In a planetary gearbox the first planet carrier floats along its axis, and something must stop it on the motor side. Measured from the floor of a recess in the fixed adapter, 60 mm wide and 1.15 mm deep, three pin ends pass at a height of 0.7 mm. They circle at 21 mm radius and 500 rpm, each with a 16 mm washer flush with its end. They should keep about 0.2 mm of float. The floor itself is open inside 48 mm diameter, and a 24 mm hub turns through the middle. Spur teeth give no thrust, so the push stays under 10 N, in grease.

The pins run partly over the open middle of the recess, so a flat disc has to bridge from the floor inwards. At 0.5 mm thick it leaves the 0.2 mm of float. Spring steel strip comes hard and flat in that thickness, and washers rubbing at about 1 m/s in grease under a few newtons ask no more of it.

It is laser-cut as a plain ring, with nothing to bend, and then tumbled, since a burr would scrape the washers.

The outside is 59.4 mm, which drops into the recess with 0.3 mm all round and rests on a floor almost 6 mm wide. The 26 mm bore clears the hub by 1 mm. It also reaches just to the washers' inner edge, 21 − 8 = 13 mm from the axis, so each washer is covered over its full width. The disc lies loose, shut in by the carrier.

The part in build123d (millimetres):

```python
"""Thrust disc: a plain flat ring. It lies on the recess's floor at z = 0, with +Z toward the pins."""

from build123d import *

DISC = 0.5
DISC_BORE = 26
DISC_D = 59.4


def plain(d, length, edge=0.0):
    """The outline of a plain cylinder or bore from z = 0."""
    return [(d, 0, edge), (d, length, edge)]


def section(outside, inside=None):
    """The half section between two outlines, to be revolved about Z; without an inner one it reaches the axis."""
    points = [*outside, *reversed(inside or [(0, outside[0][1]), (0, outside[-1][1])])]
    with BuildSketch(Plane.XZ) as half:
        Polygon(*[(d / 2, z) for d, z, *_ in points], align=None)
        for d, z, *edge in points:
            if any(edge):
                corner = half.vertices().sort_by_distance((d / 2, z, 0))[0]
                (chamfer if edge[0] > 0 else fillet)(corner, abs(edge[0]))
    return half.sketch


bore = DISC_BORE
outside = DISC_D
height = DISC
edge = 0.0

with BuildPart() as ring:
    revolve(section(plain(outside, height, edge), plain(bore, height, edge)), Axis.Z)

result = ring.part
```
